The cast turret of a palletizing robot has an opening in its sloping front, which this part closes.

- The opening is 290 x 60 mm, in the middle of a flat, sunk seat of 354 x 100 mm whose corners have a 10 mm radius.
- Four M6 threads lie in the seat, on a rectangle of 326 x 72 mm about the same centre.
- It must come off with a hex key.
- Someone may lean on it with 200 N.
- Dusty hall; it is seen from the front, so the gap round it should be even.
- 60 a year.

Nothing here needs depth, so the cover is a flat plate, laser-cut from 3 mm DC01 sheet and painted. There is no bend and no tool to pay for.

It measures 350 x 96 mm, which leaves 2 mm all round in the seat. Its corners have a radius of 8 mm; with the seat's 10 mm they share one centre, so the gap stays even round the corners too. The plate overlaps the opening by 30 mm at the ends and 18 mm along the sides.

Across the 60 mm span, a strip 60 mm wide under 200 N sees 200 x 60 / 4 / (60 x 3² / 6) = 33 MPa. Four 6.6 mm holes, 12 mm in from the edges, take M6 socket screws.

CAD program (CadQuery, mm):

```python
"""Chin cover."""

import cadquery as cq

COVER_T = 3
CLEARANCE = {3: 3.4, 4: 4.5, 5: 5.5, 6: 6.6, 8: 9, 10: 11, 12: 13.5, 16: 17.5, 20: 22}
CHIN_PORT = (350, 96)

COVER_RIM = 12  # from a cover's edge to its screws


size = CHIN_PORT
r = 8
t = COVER_T

result = (
    cq.Workplane("XY")
    .box(*size, t, centered=(True, True, False))
    .edges("|Z")
    .fillet(r)
    .faces(">Z")
    .workplane(origin=(0, 0, 0))
    .rect(size[0] - 2 * COVER_RIM, size[1] - 2 * COVER_RIM, forConstruction=True)
    .vertices()
    .hole(CLEARANCE[6])
)
```
